The 0.6 kg head of a small robot nods by 8 degrees each way on a servo in its neck, and this part ties the two together, 60 times a year. From the nodding axis, the servo's two horns face outward at 14.5 mm to each side, each with a spigot 3.94 mm across and 1.2 high and four M2 threads on a 12 mm circle at 45 degrees, while the servo and its holder reach 24.5 back and 10 up; the head's mounting boss has its face 36 behind, with M3 screws 21 and 33 above the axis that come from the rear. The servo is already in place, so the part has to go on from above, over both spigots, and it takes 0.93 N m at stall from one horn.

The spigots stand 31.4 mm apart over their tips, so a stiff fork with round holes could never be slipped over them. I cut a slot from the lower edge of each arm up to the axis instead. The bracket drops down, flared mouths catch the spigots, and the slots' round ends centre it.

It is a U of 2 mm 5052, laser-cut and bent at a 2 mm radius, with 0.15 mm of play at each horn. Only the upper two screws of each horn are used. They stand 8.5 mm apart, both above the axis, so at stall the driven pair takes 0.93 / 0.0085 = 109 N a screw, or 27 MPa on the hole's edge.

The arms are rounded at 9 mm about the axis, then slope up and back to a web behind the servo. The web's inner face lies 34 mm behind the axis, beyond the 26.5 mm that the servo's corner reaches, so it clears the servo when the head nods. Two M3 clinch nuts in it let the head be screwed on from outside.

CAD program (build123d, mm):

```python
"""Head bracket."""

import math
from build123d import *

NECK_Z = 264  # neck pitch axis
FORK = 0.15
PLATE = 2
M2 = 2.2
CLINCH_HOLE = 4.2
MINI_HORN = 14.5
HORN_PCD = 12
HORN_HOLES = [(HORN_PCD / 2 * math.cos(a), HORN_PCD / 2 * math.sin(a)) for a in (math.radians(45 + 90 * k) for k in range(4))]
LINK_R = 9
HORN_CENTRE = 4
HEAD_WEB_Y = 34
HEAD_WEB_HOLES = (285, 297)
CUT, KEEP = Mode.SUBTRACT, Mode.INTERSECT
X, Y, Z = Vector(1, 0, 0), Vector(0, 1, 0), Vector(0, 0, 1)


def outline(points, radius=0, inset=0):
    """A closed sketch through (u, v) or (u, v, radius), counter-clockwise, with round corners."""
    corners = []
    for before, here, after in zip([points[-1], *points[:-1]], points, [*points[1:], points[0]]):
        p = Vector(here[:2])
        a, b = (Vector(before[:2]) - p).normalized(), (Vector(after[:2]) - p).normalized()
        half, mid = math.radians(a.get_angle(b)) / 2, (a + b).normalized()
        p += mid * (inset / math.sin(half))
        r = here[2] if len(here) > 2 else radius
        r = r and max(r - inset, 0.4)
        corners.append((p + a * (r / math.tan(half)), p + mid * (r / math.sin(half) - r), p + b * (r / math.tan(half)), r))
    edges = []
    for (start, middle, end, r), following in zip(corners, [*corners[1:], corners[0]]):
        edges += [Edge.make_three_point_arc(start, middle, end)] if r else []
        edges += [Edge.make_line(end, following[0])] if (following[0] - end).length > 1e-6 else []
    return Face(Wire(edges))


def disc(d, u=0, v=0):
    return Pos(u, v) * Face(Wire.make_circle(d / 2))


def laid(sketch, axis, at):
    """The sketch, standing across an axis: (u, v) is (y, z) across X, (x, z) across Y and (x, y) across Z."""
    plane = Plane.YZ if axis == X else Plane.XZ if axis == Y else Plane.XY
    return Pos(axis * at) * (plane * sketch)


def pad(sketch, axis, a, b, mode=Mode.ADD):
    """Extrudes a sketch from a to b along an axis."""
    extrude(laid(sketch, axis, min(a, b)), abs(b - a), dir=axis, mode=mode)


def posts(spots, d, axis, a, b, mode=Mode.ADD):
    extrude([laid(disc(d, *spot), axis, min(a, b)) for spot in spots], abs(b - a), dir=axis, mode=mode)


def holes(spots, d, axis, a, b):
    posts(spots, d, axis, a, b, CUT)


def about(centre, spots):
    return [(centre[0] + u, centre[1] + v) for u, v in spots]


def channel(u0, u1, web, tip, t):
    """The section of a sheet bent into a U: outside from u0 to u1, the web's outside at v = web, the legs' ends at v = tip."""
    inner = web + math.copysign(t, tip - web)
    return outline(((u0, tip), (u0, web, 2 * t), (u1, web, 2 * t), (u1, tip), (u1 - t, tip), (u1 - t, inner, t), (u0 + t, inner, t), (u0 + t, tip)))


with BuildPart() as bracket:
    x, back, low, high = MINI_HORN + FORK + PLATE, HEAD_WEB_Y + PLATE, HEAD_WEB_HOLES[0] - 6.5, HEAD_WEB_HOLES[1] + 6.5
    pad(channel(-x, x, back, -LINK_R, PLATE), Z, NECK_Z - LINK_R, high)
    pad(outline(((-LINK_R, NECK_Z - LINK_R, LINK_R - 0.1), (LINK_R, NECK_Z - LINK_R, LINK_R - 0.1),
        (LINK_R, low, 4), (back + 1, low), (back + 1, high), (12, high, 8), (-LINK_R, low + 3, 12))), X, -x, x, KEEP)
    holes(about((0, NECK_Z), HORN_HOLES[:2]), M2, X, -x, x)
    r, end = HORN_CENTRE / 2 + 0.05, NECK_Z - LINK_R  # the spigots find these slots and stop at their ends
    pad(outline(((-r - 1.5, end), (r + 1.5, end), (r, end + 2.5), (r, NECK_Z + r, r - 0.05), (-r, NECK_Z + r, r - 0.05), (-r, end + 2.5))), X, -x, x, CUT)
    holes([(0, z) for z in HEAD_WEB_HOLES], CLINCH_HOLE, Y, HEAD_WEB_Y, back)

result = bracket.part
```
